In a pipetting robot, two cameras each look through the middle of a ring of white LEDs. The part wanted here covers those LEDs and spreads their light evenly, without glare on a printed counter or a clear tip. Its front face is the datum. The LED board behind it is 36.6 mm across and 1.6 mm thick, with its back 8 mm behind the face. A holder's disc lies under the board at the same depth and supports the part, which is glued to it. The holder's central tube, 21.1 mm across, comes through to the front. All this sits in a round recess of at least 40.3 mm; in one of the two places a lip of 37.1 mm inner diameter stands 0.1 mm in front of the face. It carries no load and is wiped now and then. 300 are needed each year.

Light has to pass and scatter, so the ring is made of opal acrylic. It is round throughout, and at 300 a year turning it needs no mould.

The section is an L. The face is 2 mm thick and stands 4.4 mm in front of the LED board, which gives the separate points of light room to merge. The rim is 1.5 mm thick and reaches back 8 mm to the holder's disc, so the face cannot press on the LEDs. It leaves 37 mm inside, 0.2 mm a side round the board.

Outside, 40 mm goes into the recess with at least 0.15 mm a side. The 21.4 mm bore slides over the holder's tube with 0.15 mm a side and centres the ring on the lens. The front edge is rounded to 1 mm.

CAD program (CadQuery, mm):

```python
"""Light ring."""

import cadquery as cq

RING_D, RING_BORE, RING_H, RING_FACE, RING_WALL = 40, 21.4, 8, 2, 1.5

r = RING_D / 2

result = (
    cq.Workplane("XZ")
    .moveTo(RING_BORE / 2, 0)
    .lineTo(r - 1, 0)
    .tangentArcPoint((r, -1), relative=False)
    .lineTo(r, -RING_H)
    .lineTo(r - RING_WALL, -RING_H)
    .lineTo(r - RING_WALL, -RING_FACE)
    .lineTo(RING_BORE / 2, -RING_FACE)
    .close()
    .revolve(360, (0, 0, 0), (0, 1, 0))
)
```
